This disposable piston draws and delivers up to 10 ml of watery or ethanolic liquid in a polypropylene syringe tip, travelling 51 mm. Heights are from the top of the cylinder's flange, with the piston fully down. The bore is 15.96 mm across and ends 67.8 mm below; inside it the floor rises 3.5 mm as a plateau up to 14 mm across, and a nozzle channel tapers from 3.6 mm there to 1.4 mm, 45 mm further down. Above the flange, the handle grips a head 7 mm across and 2 mm thick, its top at 13.5 mm, by a claw 2.4 mm thick that slides round a 3.2 mm neck. The handle can push with 62 N if the nozzle is blocked, and pull with 30 N. As little air as possible may remain, and 20,000 are wanted a year.

One moulded piece has to seal, fill the nozzle and carry the force. HDPE is soft enough for a lip that seals by itself, so no rubber ring touches the liquid.

- The lip is 0.8 mm thick and 3.5 mm long. Free, it is 16.16 mm across; the bore bends it in by 0.1 mm a side. It points toward the liquid, so pressure pushes it outward and helps the seal. The floor's plateau fits inside it.
- A tapered spike, 42 mm long, fills most of the nozzle. About 0.1 ml of air remains, by estimate.
- The rod is a cross of four thin ribs, which cools more evenly than a solid bar. A 15.7 mm disc above the lip keeps it central in the bore.
- The neck is free for 3.8 mm, enough for the claw. At 62 N it carries 62 / 8.0 = 7.7 MPa.

An unsplit insert forms the lip's edge, so no parting line crosses the seal.

The model, in CadQuery:

```python
"""Tip piston. Its thin lip is drawn free; the bore bends it in, and the liquid's pressure adds to the seal. Its spike fills the nozzle.
z points up, and z = 0 lies 12 mm below the top of the cylinder's flange."""

import cadquery as cq

BORE = 15.96
TIP_FLOOR = -55.8
FLANGE_Z = (8, 12)
HEAD = 7
NECK = 3.2
HEAD_Z = (23.5, 25.5)
SEAL_SQUEEZE, LIP_T, LIP_L = 0.2, 0.8, 3.5
TIP_WALL = 1.2
THROAT = 3.6
SPIKE_L = 42
DISC = 15.7
DISC_Z = -41.2
ROD_RIBS = (7, 4.2, 3)


def turned(*outline):
    """The outline (r, z) revolved about z."""
    return cq.Workplane("YZ").polyline(outline).close().revolve(360, (0, 0, 0), (0, 1, 0))


face, lip, neck, bead, (under, top) = TIP_FLOOR + 0.03, (BORE + SEAL_SQUEEZE) / 2, NECK / 2, HEAD / 2, HEAD_Z
crown, collar = face + LIP_L, under - 5
part = turned((0, crown - SPIKE_L), (0.5, crown - SPIKE_L), (THROAT / 2 - 0.15, crown), (lip - 0.3 - LIP_T, crown), (lip - 0.1 - LIP_T, face),
              (lip - 0.1, face), (lip, face + 0.15), (lip, face + 0.4), (lip - 0.3, crown), (lip - 0.5, crown + TIP_WALL), (0, crown + TIP_WALL + 0.2))
levels = [z + TIP_WALL / 2 for z in (crown, DISC_Z, FLANGE_Z[0], collar)]
for z0, z1, reach in zip(levels, levels[1:], ROD_RIBS):  # cross-ribbed rod
    rib = (
        cq.Workplane("XY", origin=(0, 0, z0))
        .polyline([(-reach, -0.6), (0, -0.75), (reach, -0.6), (reach, 0.6), (0, 0.75), (-reach, 0.6)])
        .close()
        .extrude(z1 - z0)
    )
    part = part.union(rib.union(rib.rotate((0, 0, 0), (0, 0, 1), 90)))
for z, r in ((DISC_Z, DISC / 2), (FLANGE_Z[0], 4.5), (collar, bead)):  # the lowest disc stays in the bore and centres the rod
    part = part.union(turned((0, z - 0.1), (r, z), (r, z + TIP_WALL), (0, z + TIP_WALL + 0.1)))
part = part.union(turned((0, collar + 0.6), (neck, collar + 0.6), (neck, under), (bead, under), (bead, top - 0.5), (bead - 0.5, top), (0, top)))

result = part
```
